- Wet bearing for the outer end of a scrubbing roller; four to a robot, 80,000 a year.
- It sits in a wall of the plastic side frame. Take the wall's inner face as 0, outward positive: the wall is 5 thick, with a hole of 23. Outside it a recess 24.6 across leaves room out to 7.5, where a wheel or gear begins to turn.
- The wall also has a small hole, 4.3 across and at least 3 deep, 20 from the axis.
- Roller: PVC journal 18 across at the drum, narrowing to 17.8 at its outer end, from −3.5 out to 7.5; behind it the drum's end face, 50 across, at −3.5, pushes outward at times.
- Radial load up to 110 N, when a roller jams; speed up to 104 rpm.
- Sandy pool water and no grease. It is fitted from the inner side, without tools.

A bush that snaps in needs no screws in a place the drum will cover. The neck fits the 23 hole, and a barb 0.4 high catches behind the wall with 0.1 of play. Six slits of 1.8 let the neck close as it is pushed through; once the journal is in, the fingers cannot close again. The barb stands on two opposite fingers only: a finger 9 wide, 2.35 thick and only 5 long takes about 90 N to bend in by 0.4, and six of them on the barb's 30° slope would need nearly 500 N, too much for a hand. Two take about 160 N, a push with the heel of the hand.

The journal would drag a round bush round with it, so a 4 mm key enters the small hole. A flange 58 across and 3 thick lies against the wall's inner face. It leaves 0.5 to the drum and takes its end thrust over the whole face.

Acetal runs on PVC in water without grease. The bore narrows from 18.3 to 18.1 along with the journal, which leaves 0.3 for sand, and is 10 long: 110 N on 18 × 10 mm is 0.6 MPa. Injection moulding forms barb, slits and key together, with slides for neck and key.

The part in CadQuery (millimetres):

```python
"""Sleeve. A slit clip bearing: its barb snaps through the side frame, and a key stops it turning.
z points outward; the inner face of the frame's wall lies at z = -6.5 (FRAME_IN)."""

import cadquery as cq

DRAFT = 0.7
TRACK_Y = 158
RUNNING_PLAY = 0.3
FRAME_IN = -6.5
FRAME_PLATE = 3
DRUM_OUT = 148
JOURNAL_D = 18
SLEEVE_D, SLEEVE_FLANGE = 23, 58
SLEEVE_BARB, SLEEVE_SEAT, SLEEVE_KEY = 0.4, -1.5, (4, -20)  # the key: its diameter and place


bore, flange, seat, catch = (JOURNAL_D + RUNNING_PLAY) / 2, DRUM_OUT + 0.5 - TRACK_Y, SLEEVE_D / 2 - 0.05, SLEEVE_SEAT + 0.1

sleeve = (
    cq.Workplane("XZ")
    .polyline([
        (bore + 0.6, flange), (SLEEVE_FLANGE / 2, flange), (SLEEVE_FLANGE / 2, FRAME_IN), (seat, FRAME_IN), (seat, catch), (SLEEVE_D / 2 + SLEEVE_BARB, catch),
        (SLEEVE_D / 2 + SLEEVE_BARB, catch + 0.5), (SLEEVE_D / 2 - 0.4, 0.5), (bore - 0.1, 0.5), (bore, flange + 0.6),
    ])
    .close()
    .revolve(360, (0, 0), (0, 1))
)

key = cq.Workplane("XY", origin=(SLEEVE_KEY[1], 0, FRAME_IN)).circle(SLEEVE_KEY[0] / 2).extrude(FRAME_PLATE, taper=DRAFT)
sleeve = sleeve.union(key)

slit = (
    cq.Workplane(cq.Plane(origin=(0, 0, 0.5), xDir=(1, 0, 0), normal=(0, 0, -1)))
    .rect(2 * SLEEVE_D, 1.8)
    .extrude(-FRAME_IN, taper=DRAFT)
)
for k in range(3):
    sleeve = sleeve.cut(slit.rotate((0, 0, 0), (0, 0, 1), 30 + 60 * k))

# The barb stays on the two fingers at +x and -x, so that a hand can push the sleeve in; the cuts end in the slits
core = cq.Workplane("XY", origin=(0, 0, FRAME_IN)).circle(seat).extrude(2 - FRAME_IN)
for side in (-1, 1):
    trim = (
        cq.Workplane("XY", origin=(0, 0, catch))
        .center(0, side * SLEEVE_D * 5 / 8)
        .rect(2 * SLEEVE_D, SLEEVE_D * 3 / 4)
        .extrude(1 - catch)
        .cut(core)
    )
    sleeve = sleeve.cut(trim)

result = sleeve
```
